- Purpose: hold two cable harnesses away from a vertical ram, so that their loops hang clear of the robot arm below.
- Datum: the ram's axis. The ram is a 300 mm square tube whose corners have a 16 mm radius.
- The harnesses pass downward at 430 and 490 mm to one side, both 95 mm behind the axis.
- Each runs through a rubber grommet made for a 50 mm hole in 10 mm plate.
- A round flange, 430 mm across, closes the ram's lower end. Its top lies 15 mm below the underside of this part.
- Load: 100 N at most from the swinging loops.
- 12 a year.

A flat arm is enough for 100 N. The grommets ask for 10 mm plate, and S355 in that thickness is easily welded to the tube.

The arm starts at the ram's side, 150 mm from the axis, and ends at 530, which leaves 15 mm beyond the outer hole. Its width comes from the tube. The flat side ends 134 mm behind the axis, where the corner radius begins. An arm 76 mm wide, centred on the harnesses, ends at 133, so its weld stays on flat metal.

Between the two 50 mm holes 10 mm remains, and 13 mm at each side. At the root, 100 N × 310 mm on a section of 76 by 10 gives 31,000 / 1,267 = 24 MPa. The flange, 15 mm below, keeps a welding torch from the arm's lower edge, so a 5 mm fillet along the upper edge carries the arm alone. The load tips the arm about its lower edge and pulls on this weld with 31,000 / 10 = 3,100 N, which is 12 MPa on a throat of 3.5 by 76. Laser cutting makes the blank complete, with no bend and no drilling.

The model, in FreeCAD:

```python
"""Outrigger. X counts from the ram's axis, Y from the harnesses' line, 95 behind that axis, and Z from the arm's underside."""

import FreeCAD as App
import Part
from FreeCAD import Vector

PORT_D = 50
RAM_W = 300
BRACKET_T = 10
OUTRIGGER_PORTS = (-490, -430)


def block(x0, x1, y0, y1, z0, z1):
    return Part.makeBox(x1 - x0, y1 - y0, z1 - z0, Vector(x0, y0, z0))


def rounds(d, spots, z0, z1):
    return [Part.makeCylinder(d / 2, z1 - z0, Vector(x, y, z0)) for x, y in spots]


outrigger = block(OUTRIGGER_PORTS[0] - 40, -RAM_W / 2, -38, 38, 0, BRACKET_T)
outrigger = outrigger.cut(rounds(PORT_D, [(x, 0) for x in OUTRIGGER_PORTS], 0, BRACKET_T))

result = outrigger
Part.show(result)
```
